At each corner of a cargo drone's frame, one piece joins a rotor arm to two beams; 1,200 are needed a year, and the same piece must serve all four corners, two of them turned over. From the corner point, with X along the arm, the arm is a 55 mm carbon tube, and the beams leave at +127 degrees (side) and -143 degrees (cross). Both beams are aluminium box, 30 wide, 70 high, 3 mm wall, centred on the arm's height and starting 60 mm from the corner. A landing leg is screwed to the lower face, 35 mm below the axis, by four M6 screws at (-13.7, 36.2), (-39.0, -11.5), (5.8, 25.9) and (-19.6, -21.8). Four 8 mm leads, one of 5 mm and one of 3 mm run from the tube into the frame. The rotors lift with up to 1,020 N at X = 968, outdoors in rain.

The arm brings 1,020 × 0.968 = 990 N m into the corner, in a shape with three odd directions and a cable way. An investment casting in A356, aged to T6, gives that in one piece, and only the tube's seat, the outsides of the tongues, the slit and the holes are machined. As cast, the tongues' height of 63.6 mm would vary by about 0.4 mm either way, which takes up all their play in the beams; so they are cast 1 mm oversize on each outer side and milled to size after ageing.

The tube sits 78 mm deep. A 2 mm slit and an M6 screw clamp it, and an M5 cross bolt locates it. Toward the beams the body is two plates with a 44 mm high gap for the leads.

The plates run on as tongues, 64 mm into the cross beam and 48 mm into the side beam. They are 23.6 mm wide and 63.6 mm high over both, which leaves 0.2 mm a side for structural epoxy. Each is 9.8 mm thick, enough thread for M8 screws through the beam's walls, three a face in the cross beam and two in the side beam.

The leg's holes are tapped in both faces, so the piece works either way up.

CAD program (CadQuery, mm):

```python
"""Root socket."""

import math
import cadquery as cq


def sin(degrees):
    return math.sin(math.radians(degrees))


def cos(degrees):
    return math.cos(math.radians(degrees))


BOTH = (-1, 1)
CLEAR = {3: 3.4, 4: 4.5, 5: 5.5, 6: 6.6, 8: 9, 12: 13}  # ISO 273 clearance holes
FITTED = {5: 5.1, 8: 8.4}  # close holes of bolts that locate
SLIT_W, SLIT_SAW_D = 2, 80
SLIT_SINK = 5  # so far the saw sinks into a socket's tube seat
ARM_ANGLE, CORNER_X, CORNER_Y = 37, 190, 290
FOLD_ANGLE = 90 + ARM_ANGLE  # folded, an arm lies along the frame
TUBE_D = 55
BEAM_W, BEAM_H, BEAM_WALL, BEAM_END = 30, 70, 3, 60  # beams end this far from a corner
CROSS_TONGUE, CROSS_SCREWS, SIDE_TONGUE, SIDE_SCREWS = 124, (74, 94, 114), 108, (74, 96)  # from a corner
TONGUE_PLAY = 0.2  # filled with structural epoxy
ROOT_FACE, ROOT_COLLAR, ROOT_COLLAR_D, ROOT_SEAT, ROOT_CORNER = 88, 76, 64, 10, 18
ROOT_SLOT_H, ROOT_SLOT_END, ROOT_BOLT = 44, 13, 26  # cable way
ROOT_CLAMP, ROOT_EAR, ROOT_CLAMP_SEAT = (62, -42), 50, 14
SKID_LEAN = 12
LEG_RAKE = 24
LEG_TOP = (180, 272)  # where a leg's axis meets the underside of the frame
LEG_HEADING = math.degrees(math.atan2(sin(LEG_RAKE), cos(LEG_RAKE) * sin(SKID_LEAN)))
LEG_SCREWS = [(a, b * 27) for a in (-8.5, 13.5) for b in BOTH]
CAST_EDGE, CAST_BLEND = 3, 2  # castings: outside edges, inside corners


def turned(point, angle):
    return (point[0] * cos(angle) - point[1] * sin(angle), point[0] * sin(angle) + point[1] * cos(angle), *point[2:])


def rounded_path(corners):
    """For each corner: where its rounding starts, its middle, and where it ends."""
    path = []
    for before, corner, after in zip(corners[-1:] + corners[:-1], corners, corners[1:] + corners[:1]):
        here, r = cq.Vector(*corner[:2]), corner[2]
        a = (cq.Vector(*before[:2]) - here).normalized()
        b = (cq.Vector(*after[:2]) - here).normalized()
        half = math.acos(max(-1, min(1, a.dot(b)))) / 2
        reach = r / math.tan(half)
        middle = here + (a + b).normalized() * (r / math.sin(half) - r)
        path.append([(p.x, p.y) for p in (here + a * reach, middle, here + b * reach)])
    return path


def lump(corners, half):
    """A plate about the XY plane with the edges of both its faces rounded."""
    path = rounded_path(corners)
    here = path[-1][2]
    plate = cq.Workplane("XY", origin=(0, 0, -half)).moveTo(*here)
    for start, middle, end in path:
        if math.dist(here, start) > 1e-5:
            plate = plate.lineTo(*start)
        plate = plate.threePointArc(middle, end)
        here = end
    return plate.close().extrude(2 * half).faces("|Z").edges().fillet(CAST_BLEND)


def at_corner(side, cross, r=0):
    """A root socket's point, so far along the side beam and the cross beam."""
    return turned((side, cross, r), FOLD_ANGLE)


def at_leg(a, b):
    """A root socket's point, given on the flange of its leg."""
    x, y = turned((a, b), -LEG_HEADING)
    return turned((LEG_TOP[0] - CORNER_X + x, CORNER_Y - LEG_TOP[1] + y), ARM_ANGLE)


TONGUE_Y, TONGUE_Z = BEAM_W / 2 - BEAM_WALL - TONGUE_PLAY, BEAM_H / 2 - BEAM_WALL - TONGUE_PLAY
ROOT_Y = BEAM_H / 2
ROOT_PLAN = [
    (ROOT_BOLT, -ROOT_Y + ROOT_CORNER, 4), (ROOT_BOLT, ROOT_Y - ROOT_CORNER, 4), (ROOT_SEAT, ROOT_Y, 10),
    at_corner(50, -TONGUE_Y, 20), at_corner(SIDE_TONGUE, -TONGUE_Y, TONGUE_Y), at_corner(SIDE_TONGUE, TONGUE_Y, TONGUE_Y), at_corner(54, TONGUE_Y, 11),
    at_corner(TONGUE_Y, 54, 11), at_corner(TONGUE_Y, CROSS_TONGUE, TONGUE_Y), at_corner(-TONGUE_Y, CROSS_TONGUE, TONGUE_Y),
    at_corner(-TONGUE_Y, (ROOT_Y - TONGUE_Y * cos(ARM_ANGLE)) / sin(ARM_ANGLE), 11), (ROOT_SEAT, -ROOT_Y, 10)]
ROOT_EAR_PLAN = [(16, -22, 3), (ROOT_CLAMP[0] - 10, -ROOT_EAR, 20), (ROOT_CLAMP[0] + 8, -ROOT_EAR, 8), (ROOT_CLAMP[0] + 8, -22, 3)]
TONGUE_HOLES = [*(at_corner(a, 0)[:2] for a in SIDE_SCREWS), *(at_corner(0, a)[:2] for a in CROSS_SCREWS)]
LEG_HOLES = [at_leg(a, b) for a, b in LEG_SCREWS]


def through(places, d):
    """Round holes through both plates."""
    return cq.Workplane("XY", origin=(0, 0, -ROOT_Y)).pushPoints(places).circle(d / 2).extrude(2 * ROOT_Y)


def root_body():
    """The socket without its bores: a sleeve, and two plates that carry the tongues."""
    body = (
        cq.Workplane("YZ", origin=(-8, 0, 0))
        .rect(BEAM_H, BEAM_H)
        .extrude(ROOT_COLLAR + 8)
        .edges("|X").fillet(ROOT_CORNER)
        .faces("|X").edges().fillet(CAST_BLEND)
    )

    # the clamp's ear, blended into the side of the sleeve
    body = body.union(lump(ROOT_EAR_PLAN, ROOT_CLAMP_SEAT))
    foot = cq.selectors.BoxSelector(
        (20, -ROOT_Y - 1, -ROOT_CLAMP_SEAT - 1.5), (73, -ROOT_Y + 1, ROOT_CLAMP_SEAT + 1.5), boundingbox=True
    )
    body = body.edges(foot).fillet(CAST_BLEND)

    body = body.union(lump(ROOT_PLAN, ROOT_Y))

    collar = (
        cq.Workplane("YZ", origin=(ROOT_BOLT, 0, 0))
        .circle(ROOT_COLLAR_D / 2)
        .extrude(ROOT_FACE - ROOT_BOLT)
        .faces(">X").edges().fillet(1.5)
    )
    body = body.union(collar)
    body = body.edges(cq.selectors.NearestToPointSelector((ROOT_COLLAR, 0, 0))).fillet(0.8)

    # the tongues are thinner than the plates
    steps = (
        cq.Workplane("XY", origin=(0, 0, TONGUE_Z))
        .transformed(rotate=(0, 0, FOLD_ANGLE))
        .moveTo(BEAM_END, 0).rect(SIDE_TONGUE + 25 - BEAM_END, 60, centered=(False, True))
        .moveTo(0, BEAM_END).rect(60, CROSS_TONGUE + 25 - BEAM_END, centered=(True, False))
        .extrude(ROOT_Y - TONGUE_Z)
    )
    body = body.cut(steps).cut(steps.mirror("XY"))

    # cable way
    length = ROOT_SLOT_END + CROSS_TONGUE + 10
    slot = (
        cq.Workplane("XY")
        .box(length, 300, ROOT_SLOT_H)
        .translate((ROOT_SLOT_END - length / 2, 0, 0))
        .edges("|Y and >X").fillet(CAST_EDGE)
    )
    return body.cut(slot)


# A bore along X with its lead-in
tube_seat = (
    cq.Workplane("XY")
    .polyline([
        (ROOT_SEAT, 0), (ROOT_SEAT, TUBE_D / 2), (ROOT_FACE - 0.8, TUBE_D / 2),
        (ROOT_FACE, TUBE_D / 2 + 0.8), (ROOT_FACE, 0)])
    .close()
    .revolve(360, (0, 0, 0), (1, 0, 0))
)

# What the slitting saw takes, from the clamp's mouth to where it runs out
slit_end, slit_start = ROOT_BOLT - 12, ROOT_FACE + SLIT_SAW_D
slit = (
    cq.Workplane("XY", origin=(0, 0, -SLIT_W / 2))
    .center((slit_end + slit_start) / 2, -(TUBE_D / 2 - SLIT_SINK) - SLIT_SAW_D / 2)
    .slot2D(slit_start - slit_end, SLIT_SAW_D)
    .extrude(SLIT_W)
)

# For the M6 screw that closes the slit: clear above it, tapped below
clamp_clear = cq.Workplane("XY").center(*ROOT_CLAMP).circle(CLEAR[6] / 2).extrude(ROOT_CLAMP_SEAT)
clamp_tap = cq.Workplane("XY").center(*ROOT_CLAMP).circle(6 / 2).extrude(-ROOT_CLAMP_SEAT)

socket = (
    root_body()
    .cut(tube_seat)
    .cut(slit)
    .cut(through(TONGUE_HOLES, 8))
    .cut(through(LEG_HOLES, 6))
    .cut(through([(ROOT_BOLT, 0)], FITTED[5]))
    .cut(clamp_clear)
    .cut(clamp_tap)
)

result = socket
```
